This part closes the gear case of a cleaning robot's right wheel arm. Datum: the arm's pivot axis and the case's back face; x runs to the axle, z toward this part.

1. The case's rim is at z 15: 30 mm wide with round ends centred at x 0 and 50.1, 27 mm inside. Screw holes: (44, ±17.3) and (-17.3, 0).
2. Steel pins of 2 mm at x 12, 24 and 36 end at z 14, 16.2 and 16.2; their gears end at z 7.9, 10.9 and 14.7.
3. The output gear at x 50.1 ends at z 14.7 and needs a bearing in its 4 mm bore, 3 mm deep, for up to 40 N. A gate stub stands 0.5 mm proud, 5.5 mm off its axis.
4. The arm swings 26 degrees in a 6.24 mm notch at z 19.4 to 20.9, under 7 N. The wall round the notch leans 0.6 degrees toward the case as it rises.
5. A 5 N spring hooks on 32 mm above the pivot, through a slot 3 mm wide centred at z 16. With the wheel right down, the lever's edge at x 3.5 stops against the slot's end; 26 to 28 mm up the lever from the pivot, the same edge presses the wheel drop switch.
6. 60,000 a year.

One moulding can be lid, bearing and spring lever, if it is stiff and holds its size. That points to nylon with 30% glass. Everything stands along z, so two mould plates form it.

The plate is 2 mm thick. A low ring, 0.15 mm clear of the case's wall, locates it. Bosses reach down to 0.2 mm from each gear, with bores of 2.15 mm: the case sets the pins' centres, and the cover only steadies their ends.

For the output gear I add a 3.9 mm journal, 3 mm long. With 40 N at 1.7 mm from its root it sees 68 / 5.8 = 12 MPa. A groove round it clears the gate stub.

Outside, a cored 6 mm stub turns in the notch, with a shoulder at z 19.15. At the shoulder's top, 4.25 mm above the axis, the leaning wall stands at z 19.36, which leaves 0.2 mm of side play. The horn is 7 mm wide and rises 35 mm; the spring bends it with about 5 MPa where it leaves the plate. With the wheel right down, the slot's end bears on it 23 mm up and relieves that bend. The knock as the wheel drops is not in this sum, and is still to be tried on moulded arms.

The part in CadQuery (millimetres):

```python
"""Right case cover, in the brief's datum; y points down, so the horn rises toward -y."""

import math
import cadquery as cq

STEEP = 1
WALL, THIN = 2, 1.5
PLAY, LEAD = 0.2, 0.5  # between mouldings; lead-in chamfers
GATE_ROOM = 0.5  # depth of the reliefs that clear the stub of a neighbour's gate
CLEAR = 2.4
PIN_FREE = 2.15
CASE_X = 97
MODULE = 0.5
LAST_MODULE = 0.6
PINION_Z, BIG_Z, SMALL_Z, LAST_Z, OUTPUT_Z = 12, 36, 12, 16, 31
GEAR_STEP = 3
FIRST_GEAR = 1.9
OUTPUT_GATE = 5.5  # from the output gear's axis
STATIONS = [MODULE * ((PINION_Z + BIG_Z) + k * (SMALL_Z + BIG_Z)) / 2 for k in range(3)]
ARM = STATIONS[-1] + LAST_MODULE * (LAST_Z + OUTPUT_Z) / 2
CASE_R = 15
CASE_DEPTH = 15
STUB_D = 6
CASE_EARS, EAR_D = [(44, 17.3), (44, -17.3), (-17.3, 0)], 5
HORN_L, HORN_W = 32, 7
HOOD_OUT = 116.5


def lean(height, angle):
    return abs(height) * math.tan(math.radians(angle))


def level(z, x=0, y=0):
    return cq.Workplane("XY", origin=(x, y, z))


def post(d, z0, z1, angle, x=0):
    """A round boss or bore from z0 to z1, of diameter d at z1 and wider at z0 by the draft."""
    high = abs(z1 - z0)
    return cq.Solid.makeCone(
        d / 2 + lean(high, angle), d / 2, high, cq.Vector(x, 0, z0), cq.Vector(0, 0, z1 - z0)
    )


def countersink(d, z, deep, x):
    """A lead-in at the mouth z of a bore, which runs on the way of deep."""
    return post(d - 0.1, z, z + deep + math.copysign(0.05, deep), 45, x)


def gear_levels(k):
    """Where the k-th cluster gear begins and ends in the case."""
    foot = FIRST_GEAR + k * GEAR_STEP
    return foot, foot + 2 * GEAR_STEP if k < 2 else CASE_DEPTH - 0.3


def pin_foot(k):
    return 2.2 if k else 0


side = 1

top = CASE_DEPTH + WALL
cover = level(CASE_DEPTH, ARM / 2).slot2D(ARM + 2 * CASE_R, 2 * CASE_R).extrude(WALL)
for x, y in CASE_EARS:
    middle = (x, y * 0.9) if y else (x * 0.9, 0)
    length = 0.2 * abs(y or x) + EAR_D
    cover = cover.union(
        level(CASE_DEPTH, *middle).slot2D(length, EAR_D, 90 if y else 0).extrude(WALL)
    )

# the spring's horn
cover = cover.union(
    level(CASE_DEPTH, 0, -side * (HORN_L + 3) / 2)
    .rect(HORN_W, HORN_L + 3)
    .extrude(WALL)
    .edges("|Z")
    .fillet(1.5)
)
cover = cover.cut(level(CASE_DEPTH).pushPoints(CASE_EARS).circle(CLEAR / 2).extrude(WALL))
cover = cover.cut(level(CASE_DEPTH, -0.6, -side * HORN_L).circle(1).extrude(WALL))

rim_out, rim_in = 2 * (CASE_R - THIN - 0.15), 2 * (CASE_R - THIN - 1.3)
cover = cover.union(
    level(CASE_DEPTH - 1.2, ARM / 2)
    .slot2D(ARM + rim_out, rim_out)
    .slot2D(ARM + rim_in, rim_in)
    .extrude(1.2)
)

cover = cover.union(post(STUB_D + 2.5, top, HOOD_OUT - CASE_X - 0.35, 5))
cover = cover.union(level(top).circle(STUB_D / 2).extrude(HOOD_OUT - CASE_X + 2.2 - top))
cover = cover.cut(post(3, HOOD_OUT - CASE_X + 3, top - 0.5, 2))

for k, x in enumerate(STATIONS):
    end = gear_levels(k)[1]
    cover = cover.union(post(4.6, CASE_DEPTH, end + PLAY, STEEP, x))
    # the case sets the pins' centres
    cover = cover.cut(level(end, x).circle(PIN_FREE / 2).extrude(pin_foot(k) + 14.1 - end))
    cover = cover.cut(countersink(PIN_FREE, end + PLAY, 0.3, x))

cover = cover.union(level(top, STATIONS[-1]).circle(4.4 / 2).extrude(0.6))

cover = cover.union(
    level(CASE_DEPTH - 3, ARM).circle(3.9 / 2).extrude(3).faces("<Z").chamfer(LEAD)
)
# A groove in the face over a gear, in which the stub of its gate runs free.
cover = cover.cut(
    level(CASE_DEPTH, ARM)
    .circle(OUTPUT_GATE + 1.3)
    .circle(OUTPUT_GATE - 1.3)
    .extrude(GATE_ROOM)
)

result = cover
```
